This pinion drives the third gear of a micro servo. It runs free on a 1.39 mm steel stem, at 1,470 rpm and up to 17 mN m.

Measured up from its lower end: a bronze thrust face bears it at 0. A brass wheel 0.8 mm thick, with a plain 2.70 mm bore, sits on it from 0 and must turn with it. The driven wheel stands 6.0 mm away and spans 1.05 to 2.35 mm; it is steel, with 31 teeth, module 0.3, 20 degrees, shift -0.4. The ratio is 31:9. At 2.6 mm the output gear's hub rests on the pinion and passes on any push on the servo's horn; the stem has a 0.15 mm fillet there. Grease, 50 flying hours, 30,000 pieces a year.

Nine teeth take the whole load in turn: 17 / 1.35 = 12.6 N on a 1.3 mm face presses the flanks together with about 1,000 MPa. That rules out brass and bronze. I use 42CrMo4, turned and reamed, hobbed, then hardened to about 50 HRC.

The length is 2.6 mm, from thrust face to hub. Over the lowest 0.8 mm the teeth are cut down to stubs 2.73 mm across. Being much harder than the brass, they press 0.03 mm tight into the wheel's bore and grip like a knurl, and the full teeth above form the wheel's stop.

The 1.42 mm bore gives 0.03 mm of play on the stem, enough for the quench and for what the wheel closes it by. It leaves 0.38 mm under the tooth roots. A countersink at the top clears the stem's fillet, so the hub sits flat. The tips are 0.03 mm low per side, to keep a land on the pointed teeth.

The part in build123d (millimetres):

```python
"""Second pinion. Hardened steel."""

import math
from build123d import *

COARSE_PINION = (0.3, 9)
PRESSURE_ANGLE, SHIFT, BACKLASH = 20, 0.4, 0.02  # pinions are shifted out, wheels in
TOPPING = 0.03  # off the coarse pinions' tips, to leave a land
DECK_FLOOR_Z = 14.7
DECK_FLOOR_T = 0.8
THRUST_H = 0.15
FIRST_FACE = 0.8
SECOND_FACE = 0.8
THIRD_FACE = 1.3
GEAR_GAP = 0.25
TRAY_Z = DECK_FLOOR_Z + DECK_FLOOR_T
FIRST_Z = TRAY_Z + THRUST_H
SECOND_Z = FIRST_Z + FIRST_FACE + GEAR_GAP
THIRD_Z = SECOND_Z + SECOND_FACE + GEAR_GAP
OUTPUT_Z = THIRD_Z + THIRD_FACE + GEAR_GAP
SECOND_L = OUTPUT_Z - SECOND_Z
BORE_LEAD = 0.08
RUN_PLAY, FINE_PLAY = 0.03, 0.01  # on the diameter: of the three free gears, and of the output in its bearings
METAL_PRESS = 0.03
STEM_D = 1.4
STEM_ROOT_R = 0.15
SECOND_BORE = STEM_D - FINE_PLAY + RUN_PLAY


def polar(r, angle):
    return r * math.cos(angle), r * math.sin(angle)


def pitch_radius(gear):
    module, teeth = gear
    return module * teeth / 2


def tip_radius(gear, shift):
    return pitch_radius(gear) + gear[0] * (1 + shift)


def gear_outline(gear, shift, backlash=BACKLASH, sink=0):
    """Involute teeth, one of them centred on +x. sink lowers tips and roots along the same flanks."""
    module, teeth = gear
    pressure = math.radians(PRESSURE_ANGLE)
    base, tip = pitch_radius(gear) * math.cos(pressure), tip_radius(gear, shift) - sink
    root = tip - 2.25 * module
    involute = lambda a: math.tan(a) - a
    at_pitch = (math.pi / 2 + 2 * shift * math.tan(pressure) - backlash / module) / teeth
    half = lambda r: at_pitch + involute(pressure) - involute(math.acos(min(base / r, 1)))
    radii = (root, (root + tip) / 2, tip)
    with BuildSketch() as outline:
        with BuildLine():
            for k in range(teeth):
                mid, next_mid = (2 * math.pi * n / teeth for n in (k, k + 1))
                rising, falling = ([polar(r, mid + side * half(r)) for r in radii] for side in (-1, 1))
                ThreePointArc(*rising)
                Line(rising[-1], falling[-1])
                ThreePointArc(*reversed(falling))
                Line(falling[0], polar(root, next_mid - half(root)))
        make_face()
    return outline.sketch


def level(part, z):
    """The edges of a part that lie flat at a height."""
    return part.edges().filter_by(lambda e: abs(e.bounding_box().min.Z - z) < 1e-4 and e.bounding_box().size.Z < 1e-4)


def rim(part, z, x=0, y=0, d=None):
    """The circular edges at a height about a point; with d, only those of that diameter."""
    circles = level(part, z).filter_by(GeomType.CIRCLE)
    return [e for e in circles if (e.arc_center - Vector(x, y, z)).length < 1e-3 and (d is None or abs(2 * e.radius - d) < 0.02)]


gear = COARSE_PINION
face = SECOND_FACE
length = SECOND_L
bore_d = SECOND_BORE
press = METAL_PRESS
topping = TOPPING

seat, tip = pitch_radius(gear) + press / 2, tip_radius(gear, SHIFT) - topping
with BuildPart() as pinion:
    extrude(gear_outline(gear, SHIFT), length)
    with BuildSketch(Plane.XZ):
        Polygon((0, 0), (seat - BORE_LEAD, 0), (seat, BORE_LEAD), (seat, face), (tip, face), (tip, length), (0, length), align=None)
    revolve(axis=Axis.Z, mode=Mode.INTERSECT)
    with Locations((0, 0, length)):
        CounterSinkHole(bore_d / 2, bore_d / 2 + STEM_ROOT_R, length, 90)
    chamfer(rim(pinion, 0, d=bore_d), BORE_LEAD)

result = pinion.part
```
